Closes the underside of a winch servo, over its circuit board. Measured from the middle of the base:

- Middle case: seam at height 6, outline 41 x 20.6 with 1.5 corners. Its rebate is 0.65 in from the outside and 0.5 high.
- Board: 37 x 17.2 x 0.8, centred at x 0.3, underside at 3.1, with components beneath. The motor's tabs hold it. Its corners are notched 2.4 about the screws.
- Four 2 mm screws at ±17.8, ±7.6, driven from below; heads 3.6 across and 1.1 high, which may not stand proud.
- Soft lead sleeve through the -x end wall, centred at height 5.2. Its neck is 5.6 wide, 3 high and 1.4 long, and is to be squeezed to 2.7 between this part and the middle case.
- This end enters a 42 x 21.5 cut-out first.
- Dry but damp-aired hull; 50,000 a year.

The cover is a shallow tray, moulded in ABS with a 1.3 mm floor and walls; behind the bevel the walls thin to about 1 mm. The floor leaves 1.8 mm under the board for its components.

Each screw head sits in a corner recess 1.7 mm deep, so it ends 0.6 mm inside the base. The wall round each recess is about 1 mm thick and stops at height 2.8. It thus forms a ledge 0.3 mm below the board's corner. The motor's tabs carry the board in normal use, and the ledges catch it in a knock.

A lip set 0.7 mm in from the outside enters the rebate with 0.05 mm of play. The lip bears and the outer land stays 0.1 mm open, so the screws close on one defined face. The sleeve's notch starts at height 3.85 and widens upward by 3° a side, so it leaves the mould without a slide. A bevel 3.5 mm high and 1.3 mm in leads the case into the cut-out.

The part in build123d (millimetres):

```python
"""Bottom cover."""

from math import radians, tan
from build123d import *

LENGTH = 41
WIDTH = 20.6
CORNER_R = 1.5
WALL = 1.3
DRAFT = 0.5
BEVEL_H, BEVEL_IN = 3.5, 1.3
LOW_SEAM = 6
SEAM_GAP = 0.1  # the lips bear, the outer lands stand clear; the seams keep grease in and dust out, not water
LIP_H = 0.5
LIP_IN = 0.7
INSIDE_R, ROOT_R, LEAD_IN = 0.5, 0.3, 0.3  # corners of the room, roots of its walls, overrun of the notch's cut past the end wall
SCREW_X = 17.8
SCREW_Y = 7.6
RECESS_R, RECESS_H = 2.5, 1.7
SCREW_HOLE_D = 2.2
SCREW_BOSS_R, LEDGE_R = 2, 3.5
BOARD_Z = 3.1
LEDGE_GAP = 0.3
LEAD_Z = 5.2
NECK = (5.6, 3)
NOTCH_DRAFT = 3
NECK_SQUEEZE = 0.3  # the case closes on the neck, and so clamps the lead
NOTCH_LOW, NOTCH_TOP = (LEAD_Z + side * (NECK[1] - NECK_SQUEEZE) / 2 for side in (-1, 1))
SCREWS = [(sx * SCREW_X, sy * SCREW_Y) for sx in (-1, 1) for sy in (-1, 1)]


def level(z):
    return Plane.XY.offset(z)


def lean(height, angle=DRAFT):
    """How far a drafted wall moves in over this height."""
    return height * tan(radians(angle))


def outline(z, inset=0):
    """The plan of the case, drawn in from its size at the lower seam."""
    with BuildSketch(level(z)) as plan:
        RectangleRounded(LENGTH - 2 * inset, WIDTH - 2 * inset, CORNER_R - inset)
    return plan.sketch


def corners(z, radius):
    """Four corner blocks, each rounded about its screw."""
    side = 12
    reach = side / 2 - radius
    with BuildSketch(level(z)) as plan:
        with GridLocations(2 * (SCREW_X + reach), 2 * (SCREW_Y + reach), 2, 2):
            RectangleRounded(side, side, radius)
    return plan.sketch


def room(z, inset, boss_r=SCREW_BOSS_R):
    """The plan of the inside, between the walls and the screw bosses."""
    with BuildSketch(level(z)) as plan:
        Rectangle(LENGTH - 2 * inset, WIDTH - 2 * inset)
        add(corners(0, boss_r), mode=Mode.SUBTRACT)
        fillet([v for v in plan.vertices() if abs(v.X) > SCREW_X + 0.01 or abs(v.Y) > SCREW_Y + 0.01], INSIDE_R)
    return plan.sketch


def discs(z, diameter, places=((0, 0),), bore=0):
    with BuildSketch(level(z)) as plan:
        with Locations(*places):
            Circle(diameter / 2)
            if bore:
                Circle(bore / 2, mode=Mode.SUBTRACT)
    return plan.sketch


def notch(z_closed, z_open):
    """The opening for the sleeve's neck in the end wall, widening toward its open side."""
    half = NECK[0] / 2
    wide = half + lean(abs(z_open - z_closed), NOTCH_DRAFT)
    points = [(-half, z_closed), (half, z_closed), (wide, z_open), (-wide, z_open)]
    with BuildSketch(Plane.YZ.offset(-LENGTH / 2 + WALL + LEAD_IN)) as section:
        Polygon(*(points if z_open > z_closed else points[::-1]), align=None)
    return section.sketch


def edges_at(builder, z):
    """The edges that the last feature left at this height."""
    return builder.edges(Select.LAST).filter_by(lambda edge: all(abs((edge @ t).Z - z) < 1e-4 for t in (0, 0.3, 1)))


land, lip_top = LOW_SEAM - SEAM_GAP, LOW_SEAM + LIP_H
with BuildPart() as cover:
    extrude(outline(0), amount=land)
    chamfer(cover.edges().group_by(Axis.Z)[0], BEVEL_IN, BEVEL_H, reference=cover.faces().sort_by(Axis.Z)[0])
    extrude(outline(land, LIP_IN), amount=lip_top - land, taper=DRAFT)
    # The room; its corner ledges stand just clear of the board, and catch it in a knock
    ledge = BOARD_Z - LEDGE_GAP
    floor_inset = WALL + BEVEL_IN * (1 - WALL / BEVEL_H)
    loft([room(WALL, floor_inset, LEDGE_R + lean(ledge - WALL, 2)), room(ledge, WALL, LEDGE_R)], ruled=True, mode=Mode.SUBTRACT)
    fillet(edges_at(cover, WALL), ROOT_R)
    extrude(room(ledge, WALL), amount=lip_top - ledge, taper=-DRAFT, mode=Mode.SUBTRACT)
    # Screw recesses and holes, notch for the sleeve
    extrude(corners(0, RECESS_R), amount=RECESS_H, taper=1, mode=Mode.SUBTRACT)
    extrude(discs(RECESS_H, SCREW_HOLE_D, SCREWS), amount=lip_top - RECESS_H, taper=-DRAFT, mode=Mode.SUBTRACT)
    extrude(notch(NOTCH_LOW, lip_top), amount=2 * WALL, dir=(-1, 0, 0), mode=Mode.SUBTRACT)

result = cover.part
```
